- Needed: the insulating wall between the two ends of a vacuum capacitor, 1,000 a year.
- It is fused at each end to a ring with an expansion of 3.3e-6 per K. Measured from the first ring's face, the second is at 42 mm.
- First ring: flat from 83 to 90.3 mm diameter. Second ring: flat from 80.5 to 87.3 mm.
- Inside, an electrode 74.5 mm in diameter slides along the axis without touching.
- Between the ends: 4 kV peak at 13.56 MHz in work, 6.5 kV on test.
- Air at 1 bar outside, 1e-7 mbar inside, one bake at 250 °C.
- Nothing may reach more than 60 mm from the axis.
- The shop can't melt this part shut once it is fitted; any opening must be closed beforehand.

Borosilicate 3.3 matches the rings, so the fused joints cool without a difference in shrinkage. The wall is a tube worked on the glass lathe, 42 mm long, 89 mm outside and 2 mm thick. Air pressure squeezes it by only 0.1013 × 44.5 / 2 = 2.3 MPa. On test the voltage averages 0.15 kV per mm of its length, and the electrode stays 5.25 mm from the glass.

The rings differ in diameter, so each end blends over about 4 mm to meet its own: 90.3 mm at one end and 87.3 mm at the other. Large 30 mm radii keep the blend smooth for the flame and free of notches.

One side carries a pip, 32.5 mm from the first end. It is a small hollow stem melted shut on the lathe before assembly, so nothing is left to close later. It stands 10 mm high and reaches 54.5 mm from the axis.

CAD program (build123d, mm):

```python
"""Envelope."""

from build123d import *

FIXED_BEAD_D, DRIVE_BEAD_D = 91.5, 88.5
GLASS_Z, GLASS_L, GLASS_D, GLASS_WALL = 52.5, 42, 89, 2
GLASS_BLEND, GLASS_R, GLASS_STEP = 4, 30, 0.6  # it blends into each bead, and ends just under the bead's crest
PIP_Z = 85
PIP_L = 10
PIP_FOOT_D = 15
PIP_D = 7.5
PIP_TIP_D = 4


def half_section(*corners):
    """The sketch of a round piece, from corners (diameter, z) or (diameter, z, fillet radius)."""
    with BuildSketch(Plane.XZ) as sketch:
        Polygon(*[(d / 2, z) for d, z, *_ in corners], align=None)
        for d, z, *radius in corners:
            if radius:
                fillet(sketch.vertices().sort_by_distance((d / 2, z))[0], radius[0])
    return sketch.sketch


def radial(angle, radius, z):
    """A plane that looks outward from the axis."""
    return Plane(Rot(Z=angle) * Location((radius, 0, z), (0, 90, 0)))


GLASS_OUTSIDE = [(FIXED_BEAD_D - 2 * GLASS_STEP, 0), (GLASS_D, GLASS_BLEND, GLASS_R),
                 (GLASS_D, GLASS_L - GLASS_BLEND, GLASS_R), (DRIVE_BEAD_D - 2 * GLASS_STEP, GLASS_L)]
GLASS_INSIDE = [(d - 2 * GLASS_WALL, *rest) for d, *rest in GLASS_OUTSIDE]
PIP_OUTSIDE = [(PIP_FOOT_D, -GLASS_WALL / 2), (PIP_D, PIP_L / 4, 5), (PIP_TIP_D, PIP_L, 2), (0, PIP_L)]
PIP_INSIDE = [(PIP_D, -1.5 * GLASS_WALL), (PIP_TIP_D / 2, PIP_L / 2, 1), (0, PIP_L / 2)]

side = radial(0, GLASS_D / 2, PIP_Z - GLASS_Z)
wall = half_section(*GLASS_OUTSIDE, *GLASS_INSIDE[::-1])
pip, hollow = (side * half_section((0, line[0][1]), *line) for line in (PIP_OUTSIDE, PIP_INSIDE))
with BuildPart() as envelope:
    revolve(wall, Axis.Z)
    revolve(pip, Axis(side.origin, side.z_dir))  # a stem melted shut in the glass lathe, before assembly
    revolve(hollow, Axis(side.origin, side.z_dir), mode=Mode.SUBTRACT)

result = envelope.part
```
